Side wall of a control cabinet with power supplies and motor drivers inside. The cabinet has no fan of its own, so warm air has to leave through this wall by its own draught. Datum: y from the machine's deck edge, z from the deck's top.

- Frame: posts with slots for M5 nuts at y −25 and 595, outer faces from y −40 to 610. The lowest rail's underside is at z = −855; the upper rail spans z −35 to −5.
- Heat: at least 40 W through this wall at 20 K above the room.
- Openings must keep fingers out.
- It needs an earth connection inside, reached by a wire near (60, −690).
- It is taken off for service, by one person.
- Clean, dry shop floor. One per machine, 10 a year.

Natural draught needs an inlet low down and an outlet high up. The panel therefore has two fields of 16 slots, centred 520 mm apart in height. Each field has about 55 cm² of opening.

At 20 K the flow is 0.6 × 0.0055 × √(9.81 × 0.52 × 20 / 300) = 0.0019 m³/s, which carries 0.0019 × 1.2 × 1,005 × 20 = 46 W. That meets the 40 W, before counting what the sheet itself gives off.

The slots are 70 × 5 mm, too narrow for a finger, with 9 mm of metal between rows.

The wall is flat 5052 aluminium, 650 × 822 × 1.52 mm and about 2 kg, so one person lifts it off once six M5 screws and the earth wire are undone. It runs from the lowest rail's underside to just over the lower edge of the upper rail. Laser cutting makes slots and holes in one pass. It is painted, with a bare spot around a 5.5 mm hole for the earth stud.

The model, in FreeCAD:

```python
"""Right panel, drawn flat: x is the machine's y, y is its z, and the thickness runs outward."""

import FreeCAD as App
import Part
from FreeCAD import Vector

CLEAR = {2: 2.4, 3: 3.4, 4: 4.5, 5: 5.5, 6: 6.6, 8: 9}
PROFILE_SIZE = 30
POST_YS = (-25, 595)
LOW_Z = -840
SHEET_T = 1.52
OUTER_Y = (POST_YS[0] - PROFILE_SIZE / 2, POST_YS[1] + PROFILE_SIZE / 2)
PANEL = dict(bottom=LOW_Z - PROFILE_SIZE / 2, side_top=-33, screw_zs=(-80, -450, -810))
VENT = dict(length=70, width=5, pitch=(90, 14), count=(4, 4), y=285, zs=(-200, -720))
EARTH = dict(y=60, z=-690)  # the studs of panels and frame, each on an unpainted spot
SIDE_PANEL_SCREWS = [(y, z) for y in POST_YS for z in PANEL["screw_zs"]]


def panel(u, v, t, screws, hole=CLEAR[5]):
    sheet = Part.makeBox(u[1] - u[0], v[1] - v[0], t, Vector(u[0], v[0], 0))
    corners = [e for e in sheet.Edges if abs(e.CenterOfMass.z - t / 2) < 1e-6]
    sheet = sheet.makeFillet(2, corners)
    return sheet.cut([Part.makeCylinder(hole / 2, t + 2, Vector(x, y, -1)) for x, y in screws])


def slot(x, y, length, width, t):
    """A cutter for a round-ended slot along x, centred on x, y."""
    r = width / 2
    a = length / 2 - r
    z = -1
    p1, p2 = Vector(x - a, y - r, z), Vector(x + a, y - r, z)
    p3, p4 = Vector(x + a, y + r, z), Vector(x - a, y + r, z)
    outline = Part.Wire([
        Part.LineSegment(p1, p2).toShape(),
        Part.Arc(p2, Vector(x + a + r, y, z), p3).toShape(),
        Part.LineSegment(p3, p4).toShape(),
        Part.Arc(p4, Vector(x - a - r, y, z), p1).toShape(),
    ])
    return Part.Face(outline).extrude(Vector(0, 0, t + 2))


side = panel(OUTER_Y, (PANEL["bottom"], PANEL["side_top"]), SHEET_T, SIDE_PANEL_SCREWS + [(EARTH["y"], EARTH["z"])])

vents = []
for z in VENT["zs"]:
    for i in range(VENT["count"][0]):
        for j in range(VENT["count"][1]):
            dx = (i - (VENT["count"][0] - 1) / 2) * VENT["pitch"][0]
            dy = (j - (VENT["count"][1] - 1) / 2) * VENT["pitch"][1]
            vents.append(slot(VENT["y"] + dx, z + dy, VENT["length"], VENT["width"], SHEET_T))

result = side.cut(vents)
Part.show(result)
```
